- Lies between a terminal box and the top panel of a motor's air duct, and keeps cooling air from blowing out under the box.
- Datum: middle of the box's foot, x along the motor.
- Foot: flat, 174.5 × 122.5 mm.
- Gap: 1.4 mm, set by round metal stops of 10 mm at x −70 and 45, y ±51.
- Must let through: a rubber lead seal 36 mm across at (62, 0), a 5 mm cable with its grommet at (64, 46.3), and a 12 mm earth post at (−35, −32).
- The panel has an opening round each of these, up to 43 mm wide.
- Grooves run along the whole panel, under the gasket too: two at y ±28, 4 mm wide and 4.5 mm deep, and one at y 0, 3.6 mm wide and 0.8 mm deep.
- Surroundings: oil mist, about 90 °C at worst.
- One per motor, 3,000 a year.

The stops leave 1.4 mm, so closed-cell foam 2 mm thick is squeezed by 30%. That fills the unevenness of a painted casting on an extrusion without lifting the box off its stops. A steel-rule die cuts the whole shape in one stroke.

The outline is 174 × 122 mm, just inside the foot. In front a window of 88 × 92 mm takes out the middle. The earth post passes there, and air comes up with it. The surrounding band holds that air on the flat of the panel. In the two deep grooves foam alone can't: it can spring back only 0.6 mm into their 4.5 mm, and air would blow out along them at both ends of the box. So before the gasket is laid, both are filled flush with neutral-cure silicone sealant, 10 mm long at x −75 and again at x 45. The four fillings take 0.7 ml, lie clear of the panel's screws, and have foam over their whole length, which presses on them as on the flat. The model shows only the foam, as the sealant goes into the panel. The shallow middle groove leaves a slit of only 0.2 mm, which can stay. Both side bands are 15 mm wide.

Behind the window the foam stays whole round the two cable passages, with holes of 38 and 16 mm. Four 13 mm holes clear the stops by 1.5 mm all round, so that no foam is caught under them. They lie beyond the window's ends, where the bands are widest.

The model, in CadQuery:

```python
"""Box gasket."""

import cadquery as cq

GASKET_T = 2
LEAD_X = 301
LEAD_SEAT_D = 38
BLOCK_U = 51
BOX_X = 239
BOX_STOP_D = 10
FOOT_L, FOOT_W = 174, 122
BOX_SCREW_X = (-70, 45)
GROMMET_AT, GROMMET_HOLE = (64, 46.3), 10

BOX_SCREWS = [(x, side * BLOCK_U) for x in BOX_SCREW_X for side in (1, -1)]
# Before the gasket is laid, the panel's two deep grooves are filled flush with sealant, 10 long at x = -75 and 45.
BOX_GASKET_WINDOW = [(-56, -46), (32, -46), (32, 46), (-56, 46)]

window = (
    cq.Workplane("XY")
    .polyline(BOX_GASKET_WINDOW)
    .close()
    .extrude(GASKET_T)
    .edges("|Z")
    .fillet(6)
)

gasket = (
    cq.Workplane("XY")
    .box(FOOT_L, FOOT_W, GASKET_T, centered=(True, True, False))
    .edges("|Z")
    .fillet(2)
    .cut(window)
    .pushPoints(BOX_SCREWS)
    .circle((BOX_STOP_D + 3) / 2)
    .cutBlind(GASKET_T)
    .pushPoints([(LEAD_X - BOX_X, 0)])
    .circle(LEAD_SEAT_D / 2)
    .cutBlind(GASKET_T)
    .pushPoints([GROMMET_AT])
    .circle((GROMMET_HOLE + 6) / 2)
    .cutBlind(GASKET_T)
)

result = gasket
```
